The job is the roof over a racing drone's electronics, 2,000 a year. From the frame's centre, x forward:

It rests on four posts of 5 mm diameter at (±23.2, ±17.5), each with an M3 screw from above. Two upright camera plates, 1.5 mm thick at y = ±10.45, push up against it from below. Their shoulders stand slightly too tall, so that this part springs over them and clamps them. Each has a tab 3.8 mm long and 1.4 mm high, centred on x = 28.1, which must find its place blind from below.

The video antenna's SMA bulkhead, with a 1/4-36 thread, goes on the centre line near the tail. Receiver and transmitter are tied on with small cable ties, in places that the pilot chooses.

In a crash it takes 25 N downward at the middle. It should weigh little and not screen the radio.

Radio waves must pass and the part must give a little over the camera plates, so it is phenolic laminate, 1.5 mm thick, rather than metal.

As a beam between the posts, 25 N at mid-span gives 25 × 46.4 / 4 = 290 N mm. The waist is about 28 mm wide, and tie holes and window leave some 22 mm of it. That makes about 35 MPa, against 100 MPa at break.

The plate is drilled and routed in one set-up, underside up, so the same set-up cuts the 0.3 mm lead-ins that guide the camera tabs into their slots. The slots have relieved corners and 0.1 mm of play in length.

A 6.5 mm hole at x = -22.4 takes the antenna's 6.35 mm thread. Rows of 2.5 mm holes, 5 mm apart, let the pilot choose where to tie the radio. Three windows in the front half save weight; the tail is forked.

CAD program (build123d, mm):

```python
"""Top plate."""

from build123d import *

PLATE_T = 1.5
M3_HOLE = 3.2
LEAD_IN = 0.3  # round the tab slots, on the underside
POST_X, POST_Y = 23.2, 17.5
CAMERA_GAP = 19.4  # 19 mm micro camera standard; its two M2 pivot screws draw the plates in on it and hold its tilt
CAMERA_Y = (CAMERA_GAP + PLATE_T) / 2
TOP_TAB = (28.1, 3.8)
TAB_END_PLAY, TAB_SIDE_PLAY = 0.1, 0.15  # the side play takes a sheet 0.1 over size in a slot 0.05 under
SLOT_RELIEF = 0.6
TOP_FRONT = [(31.3, 0, 2), (33.8, 6, 2), (38.2, 6.9, 0.4), (38.2, 8, 0.4), (35, 11, 8), (30.6, 13, 8), (25.4, 22.2, 3.7)]
TOP_WAIST = (0, 10, 37)
TOP_REAR = [(-27, 23.2, 3.7), (-27, 14.6, 3), (-23.2, 7.6, 1.5), (-31, 7, 3), (-33.4, 2.4, 0.6), (-28.3, 2.2, 2)]
ANTENNA_X, ANTENNA_D = -22.4, 6.5  # panel hole for an SMA or RP-SMA bulkhead, 1/4-36 UNS
TIE_D, TIE_PITCH, TIE_COUNT = 2.5, 5, 3
TIE_ROWS = [(-14.2, 5.5), (-3.7, 10.3)]  # the middle of each row
TAIL_HOLE = (-27.2, 4.4)
TIE_SLOT_AT, TIE_SLOT, TIE_SLOT_ANGLE = (-14.6, 12.9), (3.5, 2), -20
DIAMOND = [(18.6, 0, 0.7), (10.3, 4.8, 1.5), (0, 0, 0.7)]
FEATHER = [(9.8, 10.4, 0.6), (21.6, 1.5, 3), (29.6, 1.8, 0.6), (21.4, 8.7, 4)]


def flip_y(corners):
    """The corners that carry an outline on beyond the X axis."""
    return [(x, -y, r) for x, y, r in reversed(corners) if y]


def both_sides(half):
    return half + flip_y(half)


TOP_WINDOWS = {"diamond": both_sides(DIAMOND), "left feather": FEATHER, "right feather": flip_y(FEATHER)}


def rounded(corners):
    with BuildSketch(mode=Mode.PRIVATE) as sketch:
        with BuildLine():
            FilletPolyline([c[:2] for c in corners], radius=[c[2] for c in corners], close=True)
        make_face()
    return sketch.sketch


def tab_slots(x, tab_length):
    """The two slots for the camera plates' tabs, with relieved corners."""
    length, width = tab_length + TAB_END_PLAY, PLATE_T + TAB_SIDE_PLAY
    with BuildSketch(mode=Mode.PRIVATE) as sketch:
        with Locations((x, CAMERA_Y), (x, -CAMERA_Y)):
            Rectangle(length, width)
            with GridLocations(length - 2 * SLOT_RELIEF, width, 2, 2):
                Circle(SLOT_RELIEF)
    return sketch.sketch


with BuildPart() as plate:
    with BuildSketch():
        add(rounded(both_sides([*TOP_FRONT, TOP_WAIST, *TOP_REAR])))
        for window in TOP_WINDOWS.values():
            add(rounded(window), mode=Mode.SUBTRACT)
        for side in (1, -1):
            with Locations((TIE_SLOT_AT[0], side * TIE_SLOT_AT[1])):
                SlotOverall(*TIE_SLOT, rotation=side * TIE_SLOT_ANGLE, mode=Mode.SUBTRACT)
    extrude(amount=PLATE_T)
    with GridLocations(2 * POST_X, 2 * POST_Y, 2, 2):
        Hole(M3_HOLE / 2)
    with Locations((ANTENNA_X, 0)):
        Hole(ANTENNA_D / 2)
    for x, y in TIE_ROWS:
        with Locations((x, 0)), GridLocations(TIE_PITCH, 2 * y, TIE_COUNT, 2):
            Hole(TIE_D / 2)
    with Locations((TAIL_HOLE[0], 0)), GridLocations(0, 2 * TAIL_HOLE[1], 1, 2):
        Hole(TIE_D / 2)
    extrude(tab_slots(*TOP_TAB), amount=PLATE_T, mode=Mode.SUBTRACT)
    chamfer(plate.edges(Select.LAST).group_by(Axis.Z)[0], LEAD_IN)

result = plate.part
```
